Two braces steady a tall column on its sliding base. Each has an upright, which this piece is, and a sloping member from its top to the column.

Datum: the top of the upright's foot plate, at the upright's centre line.
- The foot plate is 110 mm long in the plane of the brace and 130 mm across. It has a vent hole in the middle.
- The sloping member leaves toward the column at 40 degrees above level. Its centre line meets the upright's 553 mm up. Its section is 80 mm deep in the brace's plane and 40 mm across.
- A lower member, 40 mm wide, joins the column side, centred 206 mm up. On one brace in two, a pad 30 mm wide is welded to that side 78 mm up.
- Loads reverse at each hard stop: 1 kN along it and 375 N sideways at the top, in the brace's plane.
- All joints are welded. 240 a year.

Sideways load decides the section. With the top free to turn, the foot sees 375 N × 553 mm = 207 N m. Rectangular tube of 80 × 40 × 3 mm, with its 80 mm in the plane of the brace, has about 13,300 mm³, its round corners allowed for: 16 MPa. Steadying the column is a matter of stiffness, so I keep the margin. S235 welds without preheating.

The outside matches the sloping member, so the two can meet in a true mitre. The line turns by 50 degrees at the knee, and half of that, 25 degrees, is cut off the top. Both cut faces are then the same size and weld edge to edge, with no cap. The side away from the column ends up about 37 mm longer than the other.

The foot is sawn square. The tube has no holes: it breathes through the foot plate's vent while it is welded. One sawn length serves both braces.

The model, in build123d:

```python
"""Brace leg."""

from build123d import *

Z = Vector(0, 0, 1)
CUT = Mode.SUBTRACT
FRAME_TOP = 535
DECK_T = 15
DECK_Z = FRAME_TOP + DECK_T
GUIDE = {25: dict(w=23, h=22, m=6, hole=7, cbore=11, seat=13, bw=48, bl=84, bh=40, gap=5.5, along=35, across=35, deep=8),
         20: dict(w=20, h=17.5, m=5, hole=6, cbore=9.5, seat=9, bw=44, bl=77.5, bh=30, gap=4.6, along=36, across=32, deep=6)}
PAD_H = 10
SADDLE_Z = DECK_Z + PAD_H + GUIDE[25]["bh"]
SADDLE_PLATE = 30
SADDLE_UNDER = 5
SEAT_DEPTH = 2
SADDLE_T = SADDLE_PLATE - SADDLE_UNDER - SEAT_DEPTH
SADDLE_TOP = SADDLE_Z + SADDLE_T
BRACE_W, BRACE_T, BRACE_WALL, BRACE_R, BRACE_ANGLE = 80, 40, 3, 5, 40
KNEE_Z = 1186
BRACE_PLATE_T = 10
LEG_Z, KNEE_MITRE = SADDLE_TOP + BRACE_PLATE_T, (90 - BRACE_ANGLE) / 2


def tube(w, h, wall, radius, length, start=0, end=0):
    """Rectangular tube from z = 0 to length; start and end are its mitres, which rise with x."""
    with BuildSketch(Plane.XY.offset(-w)) as section:
        RectangleRounded(w, h, radius)
        RectangleRounded(w - 2 * wall, h - 2 * wall, radius - wall, mode=CUT)
    extrude(section.sketch, length + 2 * w)
    split(bisect_by=Plane(Vector(), z_dir=Z.rotate(Axis.Y, -start)), keep=Keep.TOP)
    split(bisect_by=Plane(Z * length, z_dir=Z.rotate(Axis.Y, -end)), keep=Keep.BOTTOM)


with BuildPart() as leg:
    tube(BRACE_W, BRACE_T, BRACE_WALL, BRACE_R, KNEE_Z - LEG_Z, end=KNEE_MITRE)

result = leg.part
```
